Change gears on a gear hobbing machine turn on M10 studs that shift along a T-slot in an iron arm, with a throat 12 mm wide; we need the washer that goes between stud and arm. The stud's 18 mm shoulder clamps it, and the 32 mm collar of the gear's bronze sleeve runs against its outer face. Measured from the arm's face, that collar lies at 5 to 7 mm and needs 0.1 mm of play. The same washer, under an M10 screw, must hold a belt pulley on a 28 mm motor shaft, where the shaft's end and the pulley's face are flush and the keyway reaches 17.3 mm from the axis. Five studs and one motor make 720 washers a year; those on the studs work in grease or oil mist.

One plain ring does both jobs, so the shop turns a single part from C45 bar and it can go on either way round.

The diameter is 36 mm. Across the 12 mm slot that leaves (36 - 12) / 2 = 12 mm of iron under the washer on each side; the stud's 18 mm shoulder alone would find only 3 mm and dig into the slot's edges. It also gives the sleeve's 32 mm collar an unbroken face to run on. On the motor shaft, 18 mm of radius covers the keyway, which ends at 17.3 mm, so the key cannot creep out.

The thickness is 4.9 mm, because the collar begins 5 mm from the arm and needs its 0.1 mm of play. The 10.5 mm bore lets the M10 thread pass with 0.25 mm all round.

The part in build123d (millimetres):

```python
"""Stud washer."""

from build123d import *

def outline(points, plane=Plane.XY):
    """A flat face through corners (u, v) or (u, v, radius)."""
    face = Face(Wire.make_polygon([p[:2] for p in points]))
    for p in points:
        if len(p) == 3:
            face = face.fillet_2d(p[2], [face.vertices().sort_by_distance((*p[:2], 0))[0]])
    return face.transform_shape(plane.reverse_transform)


def turned(profile, at=Location(), mode=Mode.ADD):
    """A profile of (radius, z) corners revolved about z."""
    add(Solid.revolve(outline(profile, Plane.XZ), 360, Axis.Z).moved(at), mode=mode)


def steps(start, *rows, bore=0, edge=0.0):
    """The profile of a stepped shaft; each row is (where the step ends, its diameter). edge chamfers both ends."""
    side, z = [], start
    for end, d in rows:
        side += [(d / 2, z), (d / 2, end)]
        z = end
    if edge:
        (r0, _), (r1, _) = side[0], side[-1]
        side = [(r0 - edge, start), (r0, start + edge), *side[1:-1], (r1, z - edge), (r1 - edge, z)]
    return [(bore / 2, start), *side, (bore / 2, z)]


STUD_WASHER_T = 4.9
bore = 10.5
d = 36
height = STUD_WASHER_T

with BuildPart() as part:
    turned(steps(0, (height, d), bore=bore))

result = part.part
```
